The arm of a bench robot: it reaches out from one column, and a tool head runs along its front. Datum: left end, front face, underside.

- Length 716 mm; depth and height within 90 × 114 mm, including a separate lid and front strip.
- Column below, to x 70: M8 bolts at x 10 and 54, y 12 and 78; 6 mm dowels at (32, 12) and (32, 78).
- Two 12 mm rails, 714 mm long, M3 holes at 25 mm pitch, seats at y 28, centred at z 27 and 81.
- The head with tool weighs 13 kg and goes to x 672. The 7 kg tool is bolted on 59 mm ahead of the face.
- A motor, 60 mm square and 44 mm long, must hide inside at x 31, z 53, its shaft forward: 36 mm pilot, M4 on 50 mm.
- Belt idler at the right end, adjustable by ±3 mm: its pin, in an 8 mm spacer, at x 716.5, z 54.9; two M4 lock screws 8 mm to the left of it, 15 mm above and below.
- End caps, each on two M4 screws at z 5: y 24 and 64 on the left, y 17 and 74 on the right.
- Flat cables, 10 mm high, run inside.
- Round leads come up from the column within x 14 to 52, y 41 to 67.
- On M3 screws from above, seated at z 90: home sensor at x 20.5 and 37.5, y 60.5; cable clamp at x 150, y 66; cable plug at x 306 and 324, y 67.
- 400 a year.

Stiffness decides this part, not strength. The section is constant, so it is extruded in 6063 and milled only for seats, openings and holes.

The tool is bolted on about 120 mm ahead of the cell's middle, and 7 kg there twists the beam with 8 N m. A closed cell, 57 × 90 mm with 4 to 8 mm walls, lets the tool drop about 0.02 mm from that at full reach. The same walls with a slit would twist some 90 times as far. In bending the cell has at least 1.5 million mm⁴, so 13 kg at 602 mm from the column bends it 128 × 602³/(3 × 70,000 × 1.5 million) = 0.09 mm.

The cell's inside is 48 mm deep, which takes the 44 mm motor. Its roof, with a fence in front, forms the cables' trough. Front and top stay open for rails and carriage.

Rail pads allow M3 threads 10 mm deep, at every second rail hole. A 1.5 mm shoulder lines up the lower rail.

The model, in CadQuery:

```python
"""Y beam."""

import math
import cadquery as cq

PITCH = {3: 0.5, 4: 0.7, 5: 0.8, 6: 1, 8: 1.25}
CLEAR = {3: 3.4, 4: 4.5, 5: 5.5, 6: 6.6, 8: 9}
SLIP = 0.03
PULLEY_D = 14.5
FLANGE_D = 19
IDLER_D = 18.3
WEB_T = 5
MOTOR_HOLES = 50
MOTOR_PILOT = 36
LOCK_X = -8
LOCK_Y = 15
TAKE_UP = 3
SPACER_D = 8
MGN12 = dict(w=12, pitch=25)
BEAM_L = 716
BEAM_D = 90
BEAM_H = 114
SKIN_T = 3
LOWER_SLOT = (17.5, 26.5)
RIGHT_PORTS = [(17, 5), (74, 5)]
LEFT_PORTS = [(24, 5), (64, 5)]
COLUMN_BOLTS = [(x, y) for x in (10, 54) for y in (12, 78)]
COLUMN_PINS = [(32, 12), (32, 78)]
BEAM_FLOOR, BEAM_WALL, WEB_Y, CELL_Z, RAIL_SEAT_Y, FENCE_Y, FENCE_Z = 8, 4, 38, 90, 28, (29, 31.5), 96
Y_RAILS = (27, 81)
Y_RAIL_L = 714
Y_BELT_Z = 53
Y_MOTOR_X = 31
Y_SPAN = 685.5
RISER_X = (14, 52)
RISER_Y = (41, 67)
ANCHOR = (150, 66)
COUPLING_AT = (315, 67)
COUPLING_SCREWS = (-9, 9)
Y_SENSOR = (29, 57)
SENSOR_HOLES = [(-8.5, 3.5), (8.5, 3.5)]


def both(size, middle=0):
    return middle - size / 2, middle + size / 2


def pad(x, y, z):
    """A block between limits."""
    return cq.Workplane("XY").box(x[1] - x[0], y[1] - y[0], z[1] - z[0], centered=False).translate((x[0], y[0], z[0]))


def turned(*points):
    """The solid that an outline of (diameter, z) makes about Z."""
    return cq.Workplane("XZ").polyline([(d / 2, z) for d, z in points]).close().revolve(360, (0, 0, 0), (0, 1, 0))


def bored(plane, origin, spots, d, depth):
    """Round cutters at spots on a plane; depth runs along its normal."""
    return cq.Workplane(plane, origin=origin).pushPoints(spots).circle(d / 2).extrude(depth)


def grid(du, dv, u=0, v=0):
    return [(u + i * du / 2, v + j * dv / 2) for i in (-1, 1) for j in (-1, 1)]


def shifted(spots, u, v):
    return [(u + a, v + b) for a, b in spots]


def rail_holes(guide, length, middle=0):
    count = math.ceil(length / guide["pitch"] - 0.5)
    return [middle + (k - (count - 1) / 2) * guide["pitch"] for k in range(count)]


Y_RAIL_SCREWS = [(x, z) for z in Y_RAILS for k, x in enumerate(rail_holes(MGN12, Y_RAIL_L, BEAM_L / 2)) if k % 2]
IDLER_SHIFT = (IDLER_D - PULLEY_D) / 2  # keeps the clamped run parallel to the guide
Y_IDLER = (Y_MOTOR_X + Y_SPAN, Y_BELT_Z + IDLER_SHIFT)

# closed cell, rail pads, the lower rail's shoulder, and the fence that makes the cell's roof a trough for the flat cables
lower, upper = [both(MGN12["w"], z) for z in Y_RAILS]
web = WEB_Y - WEB_T
section = [
    (0, 0),
    (BEAM_D, 0),
    (BEAM_D, BEAM_H - SKIN_T),
    (BEAM_D - BEAM_WALL, BEAM_H - SKIN_T),
    (BEAM_D - BEAM_WALL, CELL_Z),
    (FENCE_Y[1], CELL_Z),
    (FENCE_Y[1], FENCE_Z),
    (FENCE_Y[0], FENCE_Z),
    (FENCE_Y[0], upper[1]),
    (RAIL_SEAT_Y, upper[1]),
    (RAIL_SEAT_Y, upper[0]),
    (web, upper[0]),
    (web, lower[1]),
    (RAIL_SEAT_Y, lower[1]),
    (RAIL_SEAT_Y, lower[0]),
    (RAIL_SEAT_Y - 1.5, lower[0]),
    (RAIL_SEAT_Y - 1.5, lower[0] - 3),
    (web, lower[0] - 3),
    (web, BEAM_FLOOR),
    (SKIN_T, BEAM_FLOOR),
    (SKIN_T, LOWER_SLOT[0]),
    (0, LOWER_SLOT[0]),
]
beam = cq.Workplane("YZ").polyline(section).close().extrude(BEAM_L)
beam = beam.edges("|X").edges("<Z").fillet(1)
fence_top = cq.selectors.BoxSelector((0, FENCE_Y[0] - 0.5, FENCE_Z - 0.5), (BEAM_L, FENCE_Y[1] + 0.5, FENCE_Z + 0.5))
beam = beam.edges("|X").edges(fence_top).fillet(1)
cell = pad((0, BEAM_L), (WEB_Y, BEAM_D - BEAM_WALL), (BEAM_FLOOR, CELL_Z - BEAM_WALL)).edges("|X").fillet(1)
beam = beam.cut(cell)

# rail screws and motor
rail_seat = (0, RAIL_SEAT_Y, 0)
motor = grid(MOTOR_HOLES, MOTOR_HOLES, Y_MOTOR_X, Y_BELT_Z)
beam = (
    beam.cut(bored("XZ", rail_seat, Y_RAIL_SCREWS, 3, RAIL_SEAT_Y - WEB_Y))
    .cut(bored("XZ", rail_seat, motor, 4, RAIL_SEAT_Y - WEB_Y))
    .cut(bored("XZ", (0, BEAM_D, 0), motor, 8.2, BEAM_WALL + 1))
    .cut(bored("XZ", (0, WEB_Y, 0), [(Y_MOTOR_X, Y_BELT_Z)], MOTOR_PILOT + SLIP, WEB_T))
    .cut(pad((0, Y_MOTOR_X), (web, WEB_Y), both(FLANGE_D + 2, Y_BELT_Z)))
)

# the open slot for the idler's pin and the two slots of its lock screws, in the web
idler = cq.Workplane("XZ", origin=(Y_IDLER[0], WEB_Y, Y_IDLER[1]))
pin_travel = 30
pin_slot = idler.center(pin_travel / 2, 0).slot2D(pin_travel + 2 * TAKE_UP + SPACER_D + 1, SPACER_D + 1).extrude(WEB_T)
lock_slots = (
    cq.Workplane("XZ", origin=(Y_IDLER[0], WEB_Y, Y_IDLER[1]))
    .pushPoints([(LOCK_X, -LOCK_Y), (LOCK_X, LOCK_Y)])
    .slot2D(2 * TAKE_UP + CLEAR[4], CLEAR[4])
    .extrude(WEB_T)
)
beam = beam.cut(pin_slot).cut(lock_slots)

# column bolts, pins and riser
beam = beam.cut(bored("XY", (0, 0, 0), COLUMN_BOLTS, CLEAR[8], BEAM_FLOOR))
pin_d = 6 + SLIP
pin = turned((0, 0), (pin_d + 0.6, 0), (pin_d, 0.3), (pin_d, BEAM_FLOOR), (0, BEAM_FLOOR))
for x, y in COLUMN_PINS:
    beam = beam.cut(pin.translate((x, y, 0)))
beam = beam.cut(pad(RISER_X, RISER_Y, (0, BEAM_FLOOR)).edges("|Z").fillet(7))

# holes in the cell's roof
roof = (0, 0, CELL_Z)
roof_screws = shifted(SENSOR_HOLES, *Y_SENSOR) + shifted([(x, 0) for x in COUPLING_SCREWS], *COUPLING_AT) + [ANCHOR]
beam = beam.cut(bored("XY", roof, [spot for spot in COLUMN_BOLTS if spot[1] > WEB_Y], 14.6, -BEAM_WALL - 1))
beam = beam.cut(bored("XY", roof, roof_screws, 3, -BEAM_WALL))

# tapped blind holes in the ends, with a drill's point
drill_d = 4 - PITCH[4]
drill_depth = 11 + 2 * PITCH[4]
port = turned((0, 0), (4, 0), (4, 11), (drill_d, 11), (drill_d, drill_depth), (0, drill_depth + 0.3 * drill_d))
for y, z in LEFT_PORTS:
    beam = beam.cut(port.rotate((0, 0, 0), (0, 1, 0), 90).translate((0, y, z)))
for y, z in RIGHT_PORTS:
    beam = beam.cut(port.rotate((0, 0, 0), (0, 1, 0), -90).translate((BEAM_L, y, z)))

result = beam
```
